- Drives the roll axis of a robot's forearm from a servo motor, at up to 4800 rpm, reversing constantly.
- Datum: the motor's mounting face, distances along its shaft.
- Motor shaft: Ø19, shoulder at 4 mm, end at 35 mm, with a 6 mm wide key, 25 long, and an M6 thread in the end.
- Mating gear: 69 straight teeth, module 1.5, 20° pressure angle, hardened, on a parallel axis 75 mm away. Its teeth lie from 44 to 60 mm.
- Torque: up to 8 N m at peak, losses included. Backlash in the mesh about 0.1 mm.
- Room: a bore of Ø55 that ends at 72 mm, filled with grease. A screw head and washer must also fit in it.
- 800 pieces a year.

Centre distance and module fix the tooth count: 2 × 75/1.5 − 69 = 31. The tip diameter is 49.5 mm, which leaves 2.75 mm all round in the bore.

The shaft ends 9 mm short of the mating gear, so the pinion is a Ø30 hub from 4 to 43 mm that carries the teeth beyond it, from 43 to 61 mm. They overlap the gear by 1 mm at each side. The hub is slimmer than the tooth roots, so the hob runs out freely.

At 8 N m the tooth force is 8/0.02325 = 344 N, and root bending about 344/(16 × 1.5 × 0.36) = 40 MPa. Strength is no problem; wear from fast reversals is. Hence 16MnCr5, hobbed and case hardened.

The Ø19 bore is ground after hardening, so that the teeth run true. It goes right through, with a broached keyway, and a screw and washer on the end face at 61 mm can draw the pinion against the shaft's shoulder. Each tooth is thinned by 0.05 mm for backlash.

The part in build123d (millimetres):

```python
"""J4 pinion."""

import math
from typing import NamedTuple
from build123d import *

X, Y, Z = Vector(1, 0, 0), Vector(0, 1, 0), Vector(0, 0, 1)


def facing(way, x=0, y=0, z=0):
    """The plane through x, y, z that looks along way."""
    return Plane((x, y, z), x_dir=Y if abs(way.X) > 0.9 else X, z_dir=way)


def ring(pcd, count, first=None):
    first = 180 / count if first is None else first
    return [polar(pcd / 2, first + k * 360 / count) for k in range(count)]


def polar(r, degrees):
    return r * math.cos(math.radians(degrees)), r * math.sin(math.radians(degrees))


class Bolts(NamedTuple):
    m: int
    pcd: float
    count: int
    first: float = None

    @property
    def points(self):
        return ring(self.pcd, self.count, self.first)


class Motor(NamedTuple):
    """AC servo motor: its face lies on z = 0, its shaft points to +z."""
    frame: float
    flange: float
    stator: float  # lengths behind the face: to the brake, the encoder and the end
    brake: float
    length: float
    cap: float
    pilot: tuple  # diameter, height
    bolts: Bolts
    shaft: tuple  # diameter, length, thread in its end
    key: tuple  # width, height, length, depth in the shaft
    power: Plane  # the mouths of its sockets; x is the way that the lead leaves
    signal: Plane


MOTOR_80 = Motor(80, 8, 88, 124, 154, 76, (70, 3), Bolts(6, 90, 4), (19, 35, 6), (6, 6, 25, 3.5),
                 Plane((0, 42, -104), X, Y), Plane((42, 0, -136), Y, X))
SHAFT_SHOULDER = 1  # stands out of a motor's pilot
HUB_KEYWAY = {4: 1.8, 5: 2.3, 6: 2.8, 8: 3.3}  # DIN 6885, by the key's width
MODULE = 1.5
PINION_TEETH = 31
BACKLASH = 0.1
PINION_HUB_D, PINION_Z, PINION_END = 30, 43, 61  # from the motor's face


def turned(profile, plane=Plane.XY, rounds=()):
    """A profile of (r, z), turned about the plane's z; rounds: (corner's number, radius)."""
    with BuildPart() as piece:
        with BuildSketch(Plane(plane.origin, plane.x_dir, -plane.y_dir)) as section:
            Polygon(*profile, align=None)
            for corner, radius in rounds:
                fillet(section.vertices().sort_by_distance(profile[corner])[0], radius)
        revolve(axis=Axis(plane.origin, plane.z_dir))
    return piece.part


def rod(plane, d, start, end):
    return Solid.make_cylinder(d / 2, abs(end - start), plane.offset(min(start, end)))


def bar(plane, size, start, end, r=0, taper=0):
    """A rectangle about the plane's origin, extruded from start to end; taper narrows it on the way."""
    with BuildPart() as piece:
        with BuildSketch(plane.offset(start)):
            RectangleRounded(*size, r) if r else Rectangle(*size)
        extrude(amount=end - start, taper=taper)
    return piece.part


def stepped(steps, edge=0.5):
    """The outline (r, z) of a row of (diameter, from, to), z rising, with its two ends chamfered."""
    line = [(d / 2, z) for d, start, end in steps for z in (start, end)]
    (r0, z0), (r1, z1) = line[0], line[-1]
    return [(r0 - edge, z0), (r0, z0 + edge), *line[1:-1], (r1, z1 - edge), (r1 - edge, z1)]


def bored(d, start, end, edge=0.5):
    """The outline of a bore with both its mouths chamfered."""
    return [(d / 2 + edge, start), (d / 2, start + edge), (d / 2, end - edge), (d / 2 + edge, end)]


def tube(outside, inside=None):
    """Closes an outline with a bore's, or along the axis."""
    return [*outside, *(inside or [(0, outside[0][1]), (0, outside[-1][1])])[::-1]]


def involute_teeth(teeth):
    """A spur gear's outline, 20 degrees, with a tooth on +x."""
    pitch_r = MODULE * teeth / 2
    base_r, root_r, tip_r = pitch_r * math.cos(math.radians(20)), pitch_r - 1.25 * MODULE, pitch_r + MODULE

    def half(r):
        angle = math.acos(min(base_r / r, 1))
        return math.degrees((math.pi * MODULE - BACKLASH) / (4 * pitch_r) + math.tan(math.radians(20)) - math.radians(20) - math.tan(angle) + angle)
    with BuildSketch() as outline:
        with BuildLine():
            for k in range(teeth):
                a, radii = k * 360 / teeth, (root_r, pitch_r, tip_r)
                ThreePointArc(*(polar(r, a - half(r)) for r in radii))
                Line(polar(tip_r, a - half(tip_r)), polar(tip_r, a + half(tip_r)))
                ThreePointArc(*(polar(r, a + half(r)) for r in radii[::-1]))
                Line(polar(root_r, a + half(root_r)), polar(root_r, a + 360 / teeth - half(root_r)))
        make_face()
    return outline.sketch


def cut_teeth(teeth, start, end):
    with BuildPart() as gaps:
        add(rod(Plane.XY, MODULE * (teeth + 4), start, end))
        extrude(Plane.XY.offset(start) * involute_teeth(teeth), end - start, dir=Z, mode=Mode.SUBTRACT)
    add(gaps.part, mode=Mode.SUBTRACT)


def keyway(bore, width, start, end):
    """A hub's keyway, toward +x."""
    out = bore / 2 + HUB_KEYWAY[width]
    return bar(facing(Z, out / 2), (out, width), start, end)


PINION_START = MOTOR_80.pilot[1] + SHAFT_SHOULDER
PINION = stepped([(PINION_HUB_D, PINION_START, PINION_Z), (MODULE * (PINION_TEETH + 2), PINION_Z, PINION_END)])
PINION_BORE = bored(MOTOR_80.shaft[0], PINION_START, PINION_END)

with BuildPart() as pinion:
    add(turned(tube(PINION, PINION_BORE)))
    cut_teeth(PINION_TEETH, PINION_Z, PINION_END)
    add(keyway(MOTOR_80.shaft[0], MOTOR_80.key[0], PINION_START, PINION_END), mode=Mode.SUBTRACT)

result = pinion.part
```
